The insulating shaft of a three-pole switch is plugged together from pieces. This one ends it and turns the first pole's live blades through 90 degrees. The datum is that pole's middle on the axis, z toward the next pole.

- Blade pack: 11.2 mm wide over its middle 23.6 mm and 14 mm beyond, where its shoulders keep it centred in the drum; 11 mm thick, 12.6 mm over its rivet heads. It is inserted from +z.
- Next shaft piece: a 21.5 mm neck ending at z = 5.5, with a 12.5 mm hollow that clears the rivet head, with three keyways above and three below, 3.05 mm wide, 30 degrees apart, open to z = 13.3.
- Housing: a 26.2 mm bore. Beyond it, two pockets of 15.5 mm radius stop a 4 mm lug. Seen from +z, it turns counterclockwise from 38 to 128 degrees past the blades' line at on.
- Bracket: inner face at z = -32.5, hole 26 mm.
- A drive sleeve may be fitted here, up to z = -36.5. Its 23 mm bore has four flutes of 6.75 mm radius, centred 15 mm out. A fixed handle needs a clip groove instead.

Torque reaches 23 Nm against a welded pole and 15 Nm at the stops. Make 50,000 a year.

A metal shaft would need insulating from the blades, so this piece is flame-retardant glass-filled polyamide. It is injection moulded along its axis, and two slides form the clip groove.

The drum is 26 mm across and open at one end as a fork. The blade pack slides in between two prongs, and the next piece's neck then shuts it in. Three keys on each prong, 2.6 mm wide, enter the keyways. At 23 Nm and 9.6 mm radius each takes 23,000/(6 x 9.6) = 400 N, about 27 MPa in bearing.

Two lugs of 15.2 mm radius, 4 mm wide and 12.25 mm long, meet the housing's stops. When the sleeve is fitted here, a hand leaning on the stop therefore doesn't load the keys. The lugs are too large for the bracket's hole, so they also keep the shaft in, 0.3 mm clear of the bracket.

A 25 mm collar runs out through the bracket, followed by a fluted cross, 22.7 mm over its lobes and 14 mm long, for the sleeve. The piece is hollow to keep its walls moderate.

The model, in FreeCAD:

```python
"""End carrier."""

import FreeCAD as App
import Part
from FreeCAD import Vector
from math import acos, cos, radians, sin, tan

PITCH = 37.5
DRAFT = 0.6
SLOPE = tan(radians(DRAFT))
PLAY = 0.15  # a side, at seats
RUN = 0.3  # at running fits
BODY_L = 140
BODY_H = 36
WALL = 2.5
WEB = 3  # wall between two poles
END_WEB = 1.5 * PITCH
END_SIDE = BODY_L / 2 - END_WEB
DRUM_D, COLLAR_D, COLLAR_END, SHAFT_END = 26, 25, 74, 88
JOURNAL_D = 21.5
FORK_D = 17
TIP_HOLLOW_D = 10.8
PACK = 5.5
DRUM_MOUTH = 13
FORK_FLOOR, FORK_R = -6.1, 1.2
KEYS, KEY_PITCH, KEY_W, LEAD_IN = 3, 30, 2.6, 0.5  # on each prong, to the next piece: they bear 150 N on the handle against a welded pole
KEYWAY_AT = FORK_D / 2 - RUN - PLAY
FORK_PLAY = PLAY + SLOPE * (DRUM_MOUTH + PACK)  # at the mouth, so that the draft leaves PLAY at the floor
CROSS_D, CLIP_D, CLIP_W, CLIP_AT = 22.7, 18.6, 2, 85  # drive end, with the clip groove for a fixed handle
PIP_D, PIP_H = 7, 2
CAM_L = END_SIDE - WEB / 2
LUG_R, LUG_W, LUG_TURN = 15.2, 4, 38
END_FACE = PITCH + RUN - BODY_L / 2  # the lugs run against the bracket
WAIST_W = 11.2
FLUTE_IN = 6.75
LOBE_R = 0.85
SHAFT_FLUTE_AT = 15

ORIGIN = Vector(0, 0, 0)
AXIS = Vector(0, 0, 1)


def drafted(x0, x1, width, z0, z1, slope=SLOPE):
    """A bar along x that is width across at z0, narrowing toward z1 by the mould's draft."""
    a = width / 2
    b = a - slope * abs(z1 - z0)
    points = [Vector(x0, -a, z0), Vector(x0, a, z0), Vector(x0, b, z1), Vector(x0, -b, z1)]
    return Part.Face(Part.makePolygon(points + points[:1])).extrude(Vector(x1 - x0, 0, 0))


def pin(d, z0, z1, slope=SLOPE):
    """A round that is d across at z0 and narrows toward z1."""
    length = abs(z1 - z0)
    return Part.makeCone(d / 2, d / 2 - slope * length, length, Vector(0, 0, z0), Vector(0, 0, z1 - z0))


def lugs(z0, z1):
    """Each end of the shaft has its own stop, so a hand that leans on the stop doesn't load the carriers' keys."""
    bar = drafted(-BODY_H / 2, BODY_H / 2, LUG_W, z0, z1).rotated(ORIGIN, AXIS, LUG_TURN)
    return bar.common(pin(2 * LUG_R, z0, z1))


def keys(width, inner, z0, z1):
    """The keys of both prongs, from the radius inner outward."""
    key = drafted(inner, DRUM_D / 2, width, z0, z1, -SLOPE)
    start = 90 - KEY_PITCH * (KEYS - 1) / 2
    return [key.rotated(ORIGIN, AXIS, side + start + i * KEY_PITCH) for side in (0, 180) for i in range(KEYS)]


def drum(back, floor, *more):
    """A carrier's fork: the blades lie in its slot, the next journal on the keys in its mouth."""
    socket = pin(JOURNAL_D, DRUM_MOUTH, PACK - RUN).cut(keys(KEY_W, KEYWAY_AT, DRUM_MOUTH, PACK - RUN))
    slot = drafted(-BODY_H / 2, BODY_H / 2, WAIST_W + 2 * FORK_PLAY, DRUM_MOUTH, FORK_FLOOR)
    floor_edges = [e for e in slot.Edges if e.CenterOfMass.z < FORK_FLOOR + 0.1 and abs(e.CenterOfMass.y) > 1]
    slot = slot.makeFillet(FORK_R, floor_edges)
    body = pin(DRUM_D, back, DRUM_MOUTH).multiFuse(list(more)).removeSplitter()
    body = body.cut(pin(FORK_D, DRUM_MOUTH, floor))
    body = body.cut(slot)
    body = body.cut(socket)
    body = body.cut(pin(JOURNAL_D - 1, DRUM_MOUTH, DRUM_MOUTH - 2 * LEAD_IN, 2))
    return body.removeSplitter()


def cross(z, inset=0):
    """The drive's section: a round with four flutes."""
    r = CROSS_D / 2 - inset
    flute_r = FLUTE_IN + PLAY + inset
    lobe_r = LOBE_R - inset

    # centre of the lobes' rounding, beside a flute on +x
    lobe_at = CROSS_D / 2 - LOBE_R
    reach = FLUTE_IN + PLAY + LOBE_R
    turn = acos((lobe_at**2 + SHAFT_FLUTE_AT**2 - reach**2) / (2 * lobe_at * SHAFT_FLUTE_AT))
    centre = Vector(lobe_at * cos(turn), lobe_at * sin(turn), 0)
    outward = Vector(cos(turn), sin(turn), 0)
    to_flute = (Vector(SHAFT_FLUTE_AT, 0, 0) - centre) * (1 / reach)
    between = outward + to_flute
    between.normalize()

    upper = [centre + to_flute * lobe_r, centre + between * lobe_r, centre + outward * lobe_r]
    lower = [Vector(p.x, -p.y, 0) for p in reversed(upper)]
    quarter = lower + [Vector(SHAFT_FLUTE_AT - flute_r, 0, 0)] + upper
    quarter += [Vector(r * cos(a), r * sin(a), 0) for a in (radians(45), radians(90) - turn)]

    edges = []
    for angle in (45, 135, 225, 315):
        spin = App.Rotation(AXIS, angle)
        points = [spin.multVec(p) + Vector(0, 0, z) for p in quarter]
        edges += [Part.Arc(*points[i:i + 3]).toShape() for i in (0, 2, 4, 6)]
    return Part.Wire(edges)


def drive_end():
    """The cross on each end of the shaft, from the collar outward."""
    length = SHAFT_END - COLLAR_END
    body = Part.makeLoft([cross(0), cross(length, SLOPE * length)], True, True)
    clip_base = Vector(0, 0, CLIP_AT - COLLAR_END - CLIP_W / 2)
    groove = Part.makeCylinder(CROSS_D, CLIP_W, clip_base).cut(Part.makeCylinder(CLIP_D / 2, CLIP_W, clip_base))
    body = body.cut(groove)
    body = body.fuse(pin(PIP_D, length, length + PIP_H, 0.5))
    return body.cut(pin(TIP_HOLLOW_D, 0, length - CLIP_W))


collar = PITCH - COLLAR_END
carrier = drum(END_FACE, collar + WALL, pin(COLLAR_D, END_FACE, collar), lugs(END_FACE, END_FACE + CAM_L))
place = App.Placement(Vector(0, 0, collar), App.Rotation(Vector(1, 0, 0), 180))
carrier = carrier.fuse(drive_end().transformed(place.toMatrix())).removeSplitter()
carrier = carrier.cut(pin(TIP_HOLLOW_D, collar, collar + WALL, -SLOPE))

result = carrier.removeSplitter()
Part.show(result)
```
